Eight springs push this moving plate against a friction disc to hold a robot joint, and a ring magnet pulls it back by 0.2 mm. About the axis, the disc is 50 mm across and turns on a hub 31.5 across; the magnet's poles span 33 to 62; the 3 mm springs press on a 56 circle at 15° either side of each quarter point, with up to 66 N in all; and four fixed posts, 5 mm thick, stand on the same circle at 45° in each quadrant to take the plate's share of the torque, 0.5 N m. The surrounding bore is 62, and 1,200 are wanted a year.

The plate must carry flux, rub on the lining and lie flat over a 0.2 gap. DC01 is soft magnetically and cheap as sheet. The outline is laser cut from 2 mm, then both faces are ground to 1.5 ± 0.01. The finish is phosphate, so the lining runs on steel and not on a plating that would wear off.

The outside is 61, which covers the poles to within 0.5 of their edge and clears the 62 bore by 0.5. The 33 bore clears the hub by 0.75.

The posts are met by open forks 5.3 wide. Closed holes would reach a radius of 28 + 2.65 = 30.65, past the plate's edge at 30.5. Each fork takes 0.5/(4 × 0.028) = 4.5 N, so bare steel edges suffice. The springs press on plain plate between the forks.

CAD program (CadQuery, mm):

```python
"""Brake armature."""

import cadquery as cq

QUARTERS = (0, 90, 180, 270)
LEG_ANGLES = [q + 45 for q in QUARTERS]
POST_PCD = 56
POST_D = 5
POST_PLAY = 0.3
PLATE_T = 1.5
PLATE_D = 61
PLATE_BORE = 33

armature = (
    cq.Workplane("XY")
    .circle(PLATE_D / 2)
    .circle(PLATE_BORE / 2)
    .extrude(PLATE_T)
    .polarArray(POST_PCD / 2 + POST_D, LEG_ANGLES[0], 360, len(LEG_ANGLES))  # forks round the posts
    .slot2D(2 * POST_D + POST_D + POST_PLAY, POST_D + POST_PLAY)
    .cutThruAll()
)

result = armature
```
